A planet gear in a servo actuator turns on this pin. Needles in a cage 16 mm long run directly on it and need a 10 mm raceway, with about 0.006 mm of play.

The pin is pressed into a one-piece carrier from behind. Measured from the carrier's rear floor:
- rear hole 10.5 mm, from 0 to 7.9, its first 1 mm coned from 11.1 down to 10.5;
- open window from 7.9 to 28.1, holding the planet, its needles and two washers of 10 mm bore;
- front hole 9.5 mm, blind, from 28.1 to 38, its first 1 mm coned from 10.1 down to 9.5, which makes room for a step on the pin.

The planet loads the pin with 3.8 kN at peak, spread over the needles and centred at 18. The load reverses with the drive's direction. Everything runs in oil.

Washers and needles hang loose in the window when the pin arrives. Service must be able to pull the pin out again from behind. Three to an actuator: 1,200 a year.

The raceway must not be dragged through a tight hole, so the pin steps down as it goes in: 10.5 mm at the rear seat, 10 at the needles, 9.5 in front. Each seat is 0.016 mm over its hole and grips only over the last few millimetres.

Bending settles the strength. With the seats' middles about 28 mm apart, 3.8 kN over 14 mm of needles gives 3.8 × (28/4 - 14/8) = 20 Nm, or about 203 MPa in a 10 mm section.

Needles need a hard surface and the reversing load a tough core, hence 16MnCr5, turned and case-hardened. Raceway and seats are ground in one pass, so they share an axis.

The front end tapers to 7.5 mm and gathers the loose washers and needles on its way. An M5 thread in the rear end, kept free of the case, takes a puller.

The part in build123d (millimetres):

```python
"""Output pin. Its tip centres washers and needles as it goes in; a thread in its rear end draws it out."""

import math
from build123d import *

LIGHT_PRESS = 0.016
EDGE = 0.3
PITCH = {2.5: 0.45, 3: 0.5, 4: 0.7, 5: 0.8, 6: 1, 8: 1, 10: 1}
DRILL_POINT = 140
CAP_H, CAP_SUNK = 47, 1
BRAKE_HOUSING_H = 42.5
CONNECTOR_RING_H = 30.5
STATOR_HOUSING_H = 26
COVER_H = 25
Z_BRAKE_HOUSING = CAP_H - CAP_SUNK
Z_CONNECTOR_RING = Z_BRAKE_HOUSING + BRAKE_HOUSING_H
Z_STATOR_HOUSING = Z_CONNECTOR_RING + CONNECTOR_RING_H
Z_COVER = Z_STATOR_HOUSING + STATOR_HOUSING_H
Z_RING_GEAR = Z_COVER + COVER_H
OUT_WIDTH = 18
NEEDLE_PLAY = 0.006  # off each planet's pin; pins and planets are matched in sets
END_PLAY = 0.1  # at each side of a planet
TAPER_T = 13.5
OUT_NEEDLES = (10, 13, 16, 16)  # K 10 x 13 x 16: pin, bore, length, needles
OUT_WASHER = (10, 16, 1.5)
RING_TEETH_FROM = 15.5
RING_TEETH_TO = 36.5
Z_FRONT_CUP, Z_REAR_CUP = Z_RING_GEAR + RING_TEETH_TO, Z_RING_GEAR + RING_TEETH_FROM
Z_OUT_PLANET = (Z_FRONT_CUP + Z_REAR_CUP - OUT_WIDTH) / 2
NUT_H = 8
Z_CARRIER = Z_REAR_CUP - TAPER_T - NUT_H
HUB_DEPTH = 14
WASHER_SUNK = 0.5
WINDOW_H = OUT_WIDTH + 2 * (OUT_WASHER[2] - WASHER_SUNK + END_PLAY)
WINDOW_Z = Z_OUT_PLANET + OUT_WIDTH / 2 - Z_CARRIER
OUT_PIN_L, OUT_PIN_REAR_D, OUT_PIN_FRONT_D, OUT_PIN_TIP_D, OUT_PIN_TIP_L, OUT_PIN_STEP_L, OUT_PIN_THREAD = 38, 10.5, 9.5, 7.5, 2.5, 1, (5, 6)
RACE_FROM, RACE_TO = WINDOW_Z - WINDOW_H / 2 - HUB_DEPTH, WINDOW_Z + WINDOW_H / 2 - HUB_DEPTH
OUT_PIN_OUTSIDE = [(OUT_PIN_REAR_D + LIGHT_PRESS, 0, EDGE), (OUT_PIN_REAR_D + LIGHT_PRESS, RACE_FROM - OUT_PIN_STEP_L), (OUT_NEEDLES[0] - NEEDLE_PLAY, RACE_FROM), (OUT_NEEDLES[0] - NEEDLE_PLAY, RACE_TO),
                   (OUT_PIN_FRONT_D + LIGHT_PRESS, RACE_TO + OUT_PIN_STEP_L), (OUT_PIN_FRONT_D + LIGHT_PRESS, OUT_PIN_L - OUT_PIN_TIP_L), (OUT_PIN_TIP_D, OUT_PIN_L)]


def chamfered(rows):
    """The corners (radius, height) of a closed turned outline, with its chamfers cut."""
    points = [Vector(row[0] / 2, row[1]) for row in rows]
    corners = []
    for k, row in enumerate(rows):
        sides = (points[k - 1], points[(k + 1) % len(rows)])
        corners += [points[k] + (side - points[k]).normalized() * row[2] for side in sides] if len(row) > 2 else [points[k]]
    return [(p.X, p.Y) for p in corners]


def solid_inside(outside):
    return [(0, outside[0][1]), (0, outside[-1][1])]


def half_section(outside, inside=None):
    """The sketch that a turned piece is revolved from."""
    with BuildSketch(Plane.XZ) as section:
        Polygon(*chamfered(outside + (inside or solid_inside(outside))[::-1]), align=None)
    return section.sketch


def tap_drill(d):
    return round(d - PITCH[d], 2)


def drilled_depth(d, thread):
    return thread + 1.5 * PITCH[d] + 0.1


def point_length(d, point=DRILL_POINT):
    return d / 2 / math.tan(math.radians(point / 2))


def hole(d, depth, core=None, core_depth=None, mouth=EDGE, point=DRILL_POINT):
    """A chamfered hole from z = 0 down, which ends in the point of its drill."""
    core, core_depth = core or d, core_depth or depth
    rows = [(core, -core_depth)] + ([(core, -depth), (d, -depth)] if core != d else []) + ([(d, -mouth), (d + 2 * mouth, 0)] if mouth else [(d, 0)])
    with BuildPart() as tool:
        revolve(half_section(rows, [(0, -core_depth - point_length(core, point)), (0, 0)]), Axis.Z)
    return tool.part


def tapped(d, thread, mouth=0):
    return hole(d, thread, tap_drill(d), drilled_depth(d, thread), mouth)


def from_below(z, points):
    return [Location((x, y, z), (180, 0, 0)) for x, y in points]


with BuildPart() as pin:
    revolve(half_section(OUT_PIN_OUTSIDE), Axis.Z)
    with Locations(*from_below(0, [(0, 0)])):
        add(tapped(*OUT_PIN_THREAD, EDGE), mode=Mode.SUBTRACT)

result = pin.part
```
